A thin plastic skirt hangs round the torso of an outdoor robot. Four supports tie its top to the torso's base plate.

- Base plate: aluminium, with a 4.5 mm hole at each support for an M4 screw from below.
- The skirt's inner top face lies 94.5 mm above the plate. There an M4 screw comes down through a steel sleeve, 7.1 mm outside and 5 mm inside, that passes through the plastic in a 7.5 mm hole. The sleeve must land on the support, and the plastic round it needs a rest too.
- Someone leaning on the skirt pushes its top sideways with 100 N, shared by all four.
- The space is dry but may sweat.
- Needed: 600 a year.

This is a spacer with a thread at each end. I take 12 mm aluminium bar, saw it, face it to 94.5 mm and tap M4, 10 mm deep, from both sides. Nothing on the outside needs cutting except a 0.5 mm chamfer. Both ends are alike, so it can't go in upside down.

The diameter follows from the top end. The sleeve covers 7.1 mm, and the rest of the face holds up a ring of plastic outside the 7.5 mm hole. The screw's pull then runs through steel into the post and doesn't crush the skirt.

Strength is no issue. A quarter of the push, 25 N at 94.5 mm, gives 2.4 N m and 14 MPa at the foot. To keep the foot from rocking on its face, 5.5 mm in radius inside the chamfer, the lower screw must hold about 430 N, which an M4 does easily.

The model, in FreeCAD:

```python
"""Skirt post."""

import FreeCAD as App
import Part
from FreeCAD import Vector

WALL = 2.5  # formed covers, mean wall after drawing
PITCH = {3: 0.5, 4: 0.7, 5: 0.8, 6: 1, 8: 1.25, 10: 1.5}
TORSO_Z, TORSO_T = 539, 4
WAIST = [(590, 152, -192, 188, 14), (640, 149, -189, 185, 14)]
POST_D = 12


def turned(profile):
    """A turned piece, from the diameters and heights round its half section."""
    points = [Vector(d / 2, 0, z) for d, z in profile]
    face = Part.Face(Part.makePolygon(points + points[:1]))
    return face.revolve(Vector(0, 0, 0), Vector(0, 0, 1), 360)


def drill_depth(d, depth):
    return depth + 2.5 * PITCH[d]


def tapped_hole(d, depth):
    """What a blind thread takes away, from z = 0 down, with the tap drill's hole and point."""
    core, floor = round(d - PITCH[d], 1), drill_depth(d, depth)
    return turned([(0, 2), (d, 2), (d, -depth), (core, -depth), (core, -floor), (0, -floor - 0.3 * core)])


MAST_Z = TORSO_Z + TORSO_T
POST_L, POST_THREAD = WAIST[1][0] - WALL - MAST_Z, 10

post = Part.makeCylinder(POST_D / 2, POST_L)
post = post.makeChamfer(0.5, [e for e in post.Edges if isinstance(e.Curve, Part.Circle)])
hole = tapped_hole(4, POST_THREAD)
post = post.cut(hole.rotated(Vector(0, 0, 0), Vector(1, 0, 0), 180))
post = post.cut(hole.translated(Vector(0, 0, POST_L)))

result = post
Part.show(result)
```
